A clear lid on a small laboratory machine swings about this pin, which is put in last, from one side, and must not wander out. Measured from the middle of the hinge, two plastic ears with 3.1 mm holes reach from 21.25 to 25.25 mm on each side, and the lid's two lugs, with 3.2 mm holes, turn between them from 10 to 21 mm. If the machine is lifted by its open lid, its weight of 5 N hangs 73 mm from the pin, while the heels of the lid's lugs bear on the housing 12 mm from it, so the pin carries up to 31 N. It gets wiped with 70% ethanol, and 20,000 are needed a year.

The heels push with 5 x 73 / 12 = 30 N, which with the weight across it makes 31 N. The load is still trivial: 31 N over two sections of a 3 mm pin is 31 / (2 x 7.1) = 2.2 MPa. Bending, at worst over the 7.75 mm from the middle of a lug to that of its ear, gives 15.5 x 7.75 / 2.65 = 45 MPa, against a yield of about 200 MPa for soft 304. Staying put and not rusting decide the design, so it is 304 stainless wire, headed in one blow, then pointed and knurled.

The shank is 3 mm across and 50.5 mm long, the distance over both ears. It slides through every hole with at least 0.1 mm of play. Only the last 4 mm under the head are knurled, to 3.15 mm, and grip the first ear's 3.1 mm hole. The pin therefore needs force only at the end of its travel, and the lid turns freely on the plain part.

The point narrows to 2 mm, to find the lugs and the far ear. A head 5 mm across and 1.2 mm thick stops the pin against the ear.

The model, in build123d:

```python
"""Hinge pin, drawn upright: its pointed end is at z = 0 and the middle of the hinge at z = PIN_L / 2."""

from build123d import *

PLAY = 0.25
PIN_D = 3
PIN_HEAD = (5, 1.2)
LUG_X = 10
LUG_W = 11
EAR_W = 4
EAR_X = LUG_X + LUG_W + PLAY
PIN_L = 2 * (EAR_X + EAR_W)
KNURL_D = 3.15


def pin_outline():
    r, knurl, head, top = PIN_D / 2, KNURL_D / 2, PIN_HEAD[0] / 2, PIN_L + PIN_HEAD[1]
    return [(0, 0), (r - 0.5, 0), (r, 1), (r, PIN_L - EAR_W - 0.1), (knurl, PIN_L - EAR_W), (knurl, PIN_L), (head, PIN_L), (head, top), (0, top)]


with BuildPart() as pin:
    with BuildSketch(Plane.XZ):
        Polygon(*pin_outline(), align=None)
    revolve(axis=Axis.Z)

result = pin.part
```
